Last pinion of a servo's gear train, turning at about 330 rpm in grease on a fixed 2.02 mm pin. Heights count from the underside of the wheel it drives: that wheel has 32 teeth of module 0.5, a profile shift of −0.5 and a 20° pressure angle, is 3.6 mm thick and stands 10.75 mm away. The pinion is driven by a wheel fixed to it from 3.8 to 6.0 mm, hardened at its hole too, whose shape is open; it brings in 0.8 N·m at stall. A gear below ends at −0.05 and a bush above starts at 6.05; 12,000 a year.

The centre distance sets the teeth: 2 × 10.75 / 0.5 − 32 = 11, shifted by +0.5, which also thickens their roots. The pinion is turned and hobbed from 16MnCr5 and case-hardened for 0.8 N·m.

A plain press fit would rely on friction. Instead the upper 2.2 mm of the teeth are turned down to 6.115 mm and key into a matching toothed hole of 6.1. The flanks then carry about 20 MPa, and the remaining shoulder seats the wheel.

The wheel's hole is already hard, so this stub stays soft and yields as it is pressed in.

The bore is 2.05 mm, 0.03 over the pin, with 1.35 mm of steel left under the teeth. At 6.0 mm long, the pinion runs with 0.05 mm free at each end.

The model, in build123d:

```python
"""Third pinion."""

import math
from build123d import *

HIGH_SEAM = 12.2
GAP = 0.2
LIP_H = 0.8
DECK_TOP = HIGH_SEAM + LIP_H
PINION_3, OUTPUT_WHEEL = (0.5, 11, 0.5), (0.5, 32, -0.5)
PRESSURE_ANGLE = 20
BACKLASH = 0.03
GEAR_EDGE = 0.15
SINTER_PLAY = 0.01  # more backlash for the moulded output wheel, whose 0.4 % of scatter takes 0.023
FOOT_H, FOOT_W, TOPPING = 0.35, 0.25, 0.1  # in modules: the fillet at a tooth's root; what a pinion's tips are shortened by
FACE_1, FACE_2, FACE_3, FACE_4 = 0.9, 1.4, 2.2, 3.6
STUB_3 = 6.1
STUB_PRESS = 0.015
GEAR_1_Z = DECK_TOP + GAP
GEAR_2_Z = GEAR_1_Z + FACE_1 + GAP
GEAR_3_Z = OUTPUT_Z = GEAR_2_Z + FACE_2 + GAP
WHEEL_3_Z = OUTPUT_Z + FACE_4 + GAP
GEAR_TOP = WHEEL_3_Z + FACE_3
PINION_3_L = GEAR_TOP - GEAR_3_Z
FOOT_BORE = 2.0
PIN_PRESS = 0.02
MIDDLE_PIN_D = FOOT_BORE + PIN_PRESS
SLOW_PLAY = 0.03
BORE_3 = MIDDLE_PIN_D + SLOW_PLAY


def tip_d(gear):
    module, teeth, shift = gear
    return module * (teeth + 2 + 2 * shift - 2 * TOPPING * (shift > 0))


def root_d(gear):
    module, teeth, shift = gear
    return module * (teeth - 2.5 + 2 * shift)


def flank(gear, outside=None):
    """One involute flank from its foot to the tip, as (radius, degrees from the middle of the tooth)."""
    module, teeth, shift = gear
    a = math.radians(PRESSURE_ANGLE)
    base = module * teeth / 2 * math.cos(a)
    thinning = BACKLASH / 2 + SINTER_PLAY * (gear == OUTPUT_WHEEL)
    half = (math.pi / 2 + 2 * shift * math.tan(a) - thinning / module) / teeth + math.tan(a) - a
    first, last = (math.sqrt(max((d / 2 / base) ** 2 - 1, 0.01)) for d in (root_d(gear) + 2 * FOOT_H * module, outside or tip_d(gear)))
    rolls = [first + (last - first) * k / 4 for k in range(5)]
    return [(base * math.hypot(1, t), math.degrees(half - t + math.atan(t))) for t in rolls]


def polar(radius, degrees):
    return radius * math.cos(math.radians(degrees)), radius * math.sin(math.radians(degrees))


def teeth_outline(gear, z=0, outside=None):
    """A spur gear's section at height z, with a tooth on +x."""
    side, root = flank(gear, outside), root_d(gear) / 2
    (foot_r, foot), (top_r, top) = side[0], side[-1]
    heel_r, heel = root - 0.02, foot + math.degrees(FOOT_W * gear[0] / root)
    with BuildSketch() as tooth:
        with BuildLine():
            for way in (-1, 1):
                Spline([polar(r, way * a) for r, a in side])
                TangentArc(polar(foot_r, way * foot), polar(heel_r, way * heel), tangent=polar(-1, way * foot))
            ThreePointArc(polar(top_r, -top), (top_r, 0), polar(top_r, top))
            Line(polar(heel_r, -heel), polar(heel_r, heel))
        make_face()
    with BuildSketch(Plane.XY.offset(z)) as section:
        Circle(root)
        with PolarLocations(0, gear[1]):
            add(tooth.sketch)
    return section.sketch


def half_section(points):
    """A turned profile through (radius, z)."""
    with BuildSketch(Plane.XZ) as section:
        Polygon(*points, align=None)
    return section.sketch


gear = PINION_3
length = PINION_3_L
bore_d = BORE_3
stub = STUB_3
end = PINION_3_L
shoulder = PINION_3_L - FACE_3

tips, bore, lead = (stub + STUB_PRESS) / 2, bore_d / 2, end + math.copysign(GEAR_EDGE, shoulder - end)
with BuildPart() as part:
    extrude(teeth_outline(gear), length)
    revolve(half_section([(tips - GEAR_EDGE, end), (tips, lead), (tips, shoulder), (tip_d(gear), shoulder), (tip_d(gear), end)]), Axis.Z, mode=Mode.SUBTRACT)
    revolve(half_section([(0, end), (bore + GEAR_EDGE, end), (bore, lead), (bore, length - end), (0, length - end)]), Axis.Z, mode=Mode.SUBTRACT)

result = part.part
```
